On a launch frame, a lifting rope ends in a steel box that stands out from the side of a tower. The box needs support from below. There are two towers with two supports each: four a year.

Datum: the tower's side face and the underside of the box's floor, midway between the tower's front and back.
- The box reaches 520 out from the tower.
- The tower's front and back plates are 30 thick, centred 185 fore and aft. Support should stand in line with them.
- The tower ends 250 below the datum.
- The rope pulls down at 325 out and 240 forward, with 65 kN normally and 190 kN at the winch's peak.
- Everything is weldable steel, outdoors at sea.

The rope's pull lies outside the forward support, so that one takes more than the whole of it: 190 × 425 / 370 = 218 kN. It gives 71 kNm at the tower.

A tapered plate suits this, since the moment falls off outward. It is plasma-cut from 30 mm S355, the thickness of the tower plate behind it, so the force passes straight on. It uses the full 250 mm at the tower and narrows to 30 at the box's outer edge, 520 away.

Alone, without help from the box above, it sees about 230 MPa at the tower, and nearly the same for the next 100 mm. In normal lifting it is a third of that.

The model, in build123d:

```python
"""Tower gusset."""

from functools import cache
from math import acos, atan2, cos, degrees, radians, sin
from build123d import *

def box(w, h, wall):
    return {"type": "box", "w": w, "h": h, "wall": wall, "r": 2 * wall}


PIVOT_Z = 870
LEAN = 28
BOOM = 10000
HEAD_Z = PIVOT_Z + BOOM * cos(radians(LEAN))
WEB_T = 20
TOWER_L = 1500
TOWER_FACE_T = 30
ANCHOR_BOX = box(520, 620, 12)
ANCHOR_Z = 8470


def polar(r, angle):
    return r * cos(radians(angle)), r * sin(radians(angle))


def outline(*corners):
    """A face through corners, counter-clockwise: (u, v) is sharp, (u, v, r) an arc about that centre."""
    discs = [(Vector(c[0], c[1]), c[2] if len(c) > 2 else 0) for c in corners]
    sides = []
    for (p, r), (q, s) in zip(discs, discs[1:] + discs[:1]):
        normal = Vector(*polar(1, degrees(atan2((q - p).Y, (q - p).X) - acos((r - s) / (q - p).length))))
        sides.append((p + normal * r, q + normal * s, s))
    with BuildSketch() as face:
        with BuildLine():
            for (a, b, radius), following in zip(sides, sides[1:] + sides[:1]):
                Line(a, b)
                if radius:
                    TangentArc(b, following[0], tangent=b - a)
        make_face()
    return face.sketch


def plate(face, thickness, *openings):
    """A flat plate about z = 0, less its holes and windows."""
    with BuildPart() as part:
        with BuildSketch(Plane.XY.offset(-thickness / 2)):
            add(face)
            for opening in openings:
                add(opening, mode=Mode.SUBTRACT)
        extrude(amount=thickness)
    return part.part


TOWER_FOOT = HEAD_Z - TOWER_L


@cache
def make_tower_gusset():
    """One stands under the anchor box in line with each face of the tower. Drawn flat: x runs out from the tower, y up, and z = 0 is the plate's own middle, 185 fore or aft of the datum."""
    return plate(outline((0, TOWER_FOOT + WEB_T - ANCHOR_Z), (ANCHOR_BOX["w"], -30), (ANCHOR_BOX["w"], 0), (0, 0)), TOWER_FACE_T)


result = make_tower_gusset()
```
